Fixed base of a 30 kg robot arm. Datum: turning axis, z = 0 on the stand, x forward, mm.
- Stand: four M12 screws at (±100, ±100); 8 mm dowels at (100, ±76).
- Reducer on top: flange face z = 189, body Ø90, twelve M4 on Ø102.
- Turret skirt above: Ø260, from z = 190.
- Motor, 60 square, centred at x = 64, z 9.5 to 124.5. Its plate's top is at z = 132.5, held by M5 screws at (51, ±46), adjustable 4 mm in x from above.
- Stop at (0, 92): ring Ø63 x 32, flush with z = 189; its pin reaches 47 deep and rocks.
- Rear connector plate: face x = -132, M4 at y ±63, z 33, 90, 147.
- Floor plate Ø218 x 2: six M4 on Ø209.
- Harness bracket and earth, from below at z = 28: M4 at (-57, ±19) and (-81, -19).
- Zero plate on the turret's skirt: read against a 2 mm dot in the base's rim, at -98° from x, z = 186.
- Loads: 233 N m tilting (3.4 kN m in a shoulder overrun), 137 N m turning, 12 kN on the stop.
- 400 a year.

A hollow body with posts, a cup and bosses inside suits a sand casting with one core; 400 a year repays the pattern. A356 keeps it light. The core is carried through the floor opening, the reducer bore and the rear window, which are needed anyway.

The side wall is about 4 mm and widens upward to meet the Ø260 skirt. The deck is 7 mm, thickened to 12 under the reducer, so that its M4 screws get a long thread. Two posts hang from the deck to z = 132.5. Their 9.5 mm holes let the M5 screws move with the motor plate while they are turned from above.

The stop's ring sits in a cup with a 5 mm wall. A wider room and a loose socket below it let the pin rock. The foot is 15.5 to 18 mm thick as cast, with a round seat cut down to 14 mm at each corner for the anchor's head and washer. Fitted faces are milled from above, below and behind.

The part in CadQuery (millimetres):

```python
"""Base."""

import math
import cadquery as cq

FOOT_H = 14
WALL, STOCK, DRAFT = 5, 2, 1.4  # castings: wall, machining stock, degrees
SLOPE = math.tan(math.radians(DRAFT))
PRINT = 25  # length of the core prints
LEAD_IN = 0.5  # chamfer on seats and pilots
PITCH = {4: 0.7}
CORE = {4: 3.3}  # tap drills
CLEAR = {5: 5.5, 12: 13.5}
POINT = 140  # drill point, degrees
REDUCER_BODY, REDUCER_PCD, REDUCER_N, REDUCER_M = 90, 102, 12, 4
TENSION = 4  # travel of a motor plate, which sets its belt
FOOT, FOOT_R, ANCHORS = 230, 17, 200
BASE_R0, BASE_R1, BASE_H, BAND = 115, 130, 189, 10
BASE_WALL, DECK, PAD = 4, 7, 12  # side wall, top wall, and under the reducer
FLOOR_D, FLOOR_PCD, FLOOR_DEEP, FLOOR_OPEN = 220, 209, 5, 200  # recess for the bottom plate
BOX_X, BOX_HALF, BOX_Z = -132, 70, (24, 156)  # connector box
POSTS = [(51, -46), (51, 46)]
POST = (29, 17)
OVER = 3  # a cut starts this far outside the mouth
MOTOR_Z = 124.5  # face of the belt motor
PLATE = 8  # thickness of the motor plate
PLATE_SCREW = 5


def turned(profile, at=(0, 0, 0)):
    """A solid of revolution about Z from points (radius, z)."""
    return cq.Workplane("XZ", origin=at).polyline(profile).close().revolve(360, (0, 0), (0, 1))


def outline(x0, x1, z0, z1, r, y, inset=0):
    """A closed line of arcs and tangents round an oblong, at y."""
    left, right, low, high = x0 + inset, x1 - inset, z0 + inset, z1 - inset
    return (
        cq.Workplane("XZ", origin=(0, y, 0))
        .moveTo(x0 + r, low)
        .lineTo(x1 - r, low)
        .tangentArcPoint((right, z0 + r), relative=False)
        .lineTo(right, z1 - r)
        .tangentArcPoint((x1 - r, high), relative=False)
        .lineTo(x0 + r, high)
        .tangentArcPoint((left, z1 - r), relative=False)
        .lineTo(left, z0 + r)
        .tangentArcPoint((x0 + r, low), relative=False)
        .close()
        .val()
    )


def drafted(x0, x1, z0, z1, r, half):
    """A prism with draft both ways from the parting at y = 0; it has the outline's sizes at its ends."""
    sections = [outline(x0, x1, z0, z1, r, y, (abs(y) - half) * SLOPE) for y in (-half, 0, half)]
    return cq.Workplane(obj=cq.Solid.makeLoft(sections, True))


def seat(d, depth):
    """Cutter of a seat with its lead-in, down from the origin."""
    r = d / 2
    return turned([(0, OVER), (r + LEAD_IN, OVER), (r + LEAD_IN, 0), (r, -LEAD_IN), (r, -depth), (0, -depth)])


def hole(d, depth, kind="plain"):
    """Cutter of a plain, tapped or reamed hole, down from the origin."""
    r = d / 2
    core, full = r, depth
    if kind == "tapped":
        core, full = CORE[d] / 2, depth + 2 * PITCH[d]
    elif kind == "reamed":
        core, full = r - 0.1, depth + 1
    point = core / math.tan(math.radians(POINT / 2))
    step = [(core, -depth), (core, -full)] if core < r else []
    return turned([(0, 0.5), (r, 0.5), (r, -depth), *step, (0, -full - point)])


def flip(tool):
    return tool.rotate((0, 0, 0), (1, 0, 0), 180)


def machine(piece, places, tool):
    """Takes the tool off the piece at each of the places."""
    shape = tool.val()
    return piece.cut(places.eachpoint(lambda loc: shape.moved(loc), True))


def through(m, wall):
    """Depth of a thread that runs out behind a wall."""
    return wall + 2 * PITCH[m] + 0.2


def level(z):
    return cq.Workplane("XY", origin=(0, 0, z))


TIE_X, TIE_Z = -57, 28
TIES = [(TIE_X, -19), (TIE_X, 19)]  # harness bracket screws
EARTH_SCREW = (-81, -19)
BOSS = (10, 9)  # diameter and height of the bosses for these threads; they are little thicker than the arms that feed them
BOSSES = [*TIES, EARTH_SCREW]
BOX_FLANGE = 13  # width and depth of the frame that takes the screws
BOX_WINDOW = (BOX_HALF - BOX_FLANGE, BOX_Z[0] + BOX_FLANGE, BOX_Z[1] - BOX_FLANGE)  # half width, bottom, top
CORNER_CUT = (80, 168, 6)  # the anchors' seats: cutter, its distance from axis 1, its height
POST_Z = MOTOR_Z + PLATE
STOP_R = 92
STOP_RING = (63, 17, 32)  # elastomer spring, ISO 10069: outside, bore, height
STOP_PIN = 18
STOP_FOOT = (12, 16)
MARK_TURN = -98


def base_skin():
    half = FOOT / 2
    side = half + half * SLOPE
    foot = (
        level(-10)
        .polyline([(-half, -half), (half, -half), (side, 0), (half, half), (-half, half), (-side, 0)])
        .close()
        .extrude(FOOT_H + 20)
        .edges("|Z and (<Y or >Y)")
        .fillet(FOOT_R)
    )
    # draft on top of the foot, toward both sides
    w, top = half + 1, FOOT_H + 1.5
    roof = (
        cq.Workplane("YZ")
        .polyline([(-w, -20), (w, -20), (w, top), (0, top + w * SLOPE), (-w, top)])
        .close()
        .extrude(2 * w, both=True)
    )
    band = BASE_H - BAND
    body = turned([(0, -10), (BASE_R0 - 2, -10), (BASE_R0, FOOT_H), (BASE_R1 - 0.5, band - 3), (BASE_R1 - 1.5, band - 1),
                   (BASE_R1, band + 1), (BASE_R1, BASE_H + 10), (0, BASE_H + 10)])
    box = drafted(BOX_X - 1.6, -80, *BOX_Z, 4, BOX_HALF)
    return foot.intersect(roof).union(body).union(box)


def base_room():
    under = BASE_H - DECK
    room = turned([(0, FOOT_H + 2), (BASE_R0 - WALL - 5, FOOT_H + 2), (BASE_R0 - BASE_WALL + 0.7, FOOT_H + 8),
                   (BASE_R1 - BASE_WALL - 0.7, under - 7), (BASE_R1 - WALL - 6, under),
                   (72, under), (58, BASE_H - PAD), (0, BASE_H - PAD)])
    posts = level(POST_Z - STOCK).pushPoints(POSTS).slot2D(*POST).extrude(BASE_H - POST_Z + STOCK)
    cup, floor, foot = STOP_RING[0] / 2 + WALL, -STOP_RING[2] - WALL, -STOP_RING[2] - STOP_FOOT[1] - WALL
    stop = turned([(0, foot), (STOP_FOOT[0] + 1, foot), (STOP_FOOT[0] + 11, floor), (cup, floor), (cup, 0), (0, 0)],
                  (0, STOP_R, BASE_H))
    # arms from the rear wall
    rear = -BASE_R1 + 15
    arms = (
        cq.Workplane("XY", origin=(rear, 0, TIE_Z + 1.5))
        .pushPoints([(0, y) for _, y in TIES])
        .box(TIE_X - rear, 8, BOSS[1] - 1.5, centered=(False, True, False))
    )
    bosses = level(TIE_Z - STOCK).pushPoints(BOSSES).circle(BOSS[0] / 2).extrude(BOSS[1] + STOCK)
    room = room.cut(posts).cut(stop).cut(arms).cut(bosses)

    half, z0, z1 = BOX_WINDOW
    return (
        room.union(drafted(BOX_X + BOX_FLANGE, -85, z0, z1, 6, BOX_HALF - WALL))
        .union(drafted(BOX_X - PRINT, -85, z0, z1, 6, half))
        .union(level(-PRINT).circle(FLOOR_OPEN / 2).extrude(PRINT + 20))
    )


base = base_skin().cut(base_room())
base = base.intersect(
    cq.Workplane("XY", origin=(BOX_X, 0, 0)).box(FOOT - BOX_X, 2 * FOOT, BASE_H, centered=(False, True, False))
)
d, reach, high = CORNER_CUT
base = base.cut(level(FOOT_H).polarArray(reach, 45, 360, 4).circle(d / 2).extrude(high))

# recess of the bottom plate, and its screws
base = base.cut(level(-OVER).circle(FLOOR_D / 2).extrude(OVER + FLOOR_DEEP))
base = machine(base, level(FLOOR_DEEP).polarArray(FLOOR_PCD / 2, 45, 360, 6), flip(hole(4, 7.5, "tapped")))

# anchor holes and dowel holes
base = machine(base, level(0).rarray(ANCHORS, ANCHORS, 2, 2), flip(hole(CLEAR[12], FOOT_H + 1)))
base = machine(base, level(0).pushPoints([(ANCHORS / 2, -76), (ANCHORS / 2, 76)]), flip(hole(8, 9, "reamed")))

# spot faces
base = base.cut(level(POST_Z).pushPoints(POSTS).circle((POST[0] - 9) / 2).extrude(-STOCK - OVER)
                if POST[1] + 3 == POST[0] - 9 else
                level(POST_Z).pushPoints(POSTS).circle((POST[1] + 3) / 2).extrude(-STOCK - OVER)) if False else base.cut(
    level(POST_Z).pushPoints(POSTS).circle((POST[0] + 3) / 2).extrude(-STOCK - OVER))
base = base.cut(level(TIE_Z).pushPoints(BOSSES).circle((BOSS[0] + 8) / 2).extrude(-STOCK - OVER))

# harness bracket screws and earth screw
base = machine(base, level(TIE_Z).pushPoints(BOSSES), flip(hole(4, through(4, BOSS[1]), "tapped")))

# motor plate screws
base = machine(base, level(BASE_H).pushPoints(POSTS), hole(CLEAR[PLATE_SCREW] + TENSION, BASE_H - POST_Z + STOCK + 0.5))

# reducer seat and reducer screws
base = machine(base, level(BASE_H), seat(REDUCER_BODY, PAD + 0.5))
base = machine(base, level(BASE_H).polarArray(REDUCER_PCD / 2, 0, 360, REDUCER_N),
               hole(REDUCER_M, through(REDUCER_M, PAD), "tapped"))

# cup of the stop, room for the pin, and socket of the pin
cup_z = BASE_H - STOP_RING[2]
base = machine(base, level(BASE_H).pushPoints([(0, STOP_R)]), seat(STOP_RING[0], STOP_RING[2]))
base = base.cut(level(cup_z + OVER).center(0, STOP_R).circle((STOP_PIN + 10) / 2).extrude(-OVER - 8))
base = base.cut(level(cup_z - 7.5).center(0, STOP_R).circle((STOP_FOOT[0] + 3) / 2).extrude(-0.5 - (STOP_FOOT[1] - 8)))

# zero dot: the zero plate is read against it
c, s = math.cos(math.radians(MARK_TURN)), math.sin(math.radians(MARK_TURN))
zero_dot = cq.Plane(origin=(BASE_R1 * c, BASE_R1 * s, BASE_H - 3), xDir=(-s, c, 0), normal=(c, s, 0))
base = machine(base, cq.Workplane(zero_dot), hole(2, 0.5))

# connector plate screws
box_face = cq.Plane(origin=(BOX_X, 0, sum(BOX_Z) / 2), xDir=(0, 1, 0), normal=(-1, 0, 0))
base = machine(base, cq.Workplane(box_face).rarray(2 * (BOX_HALF - 7), (BOX_Z[1] - BOX_Z[0]) / 2 - 9, 2, 3),
               hole(4, 8, "tapped"))

result = base
```
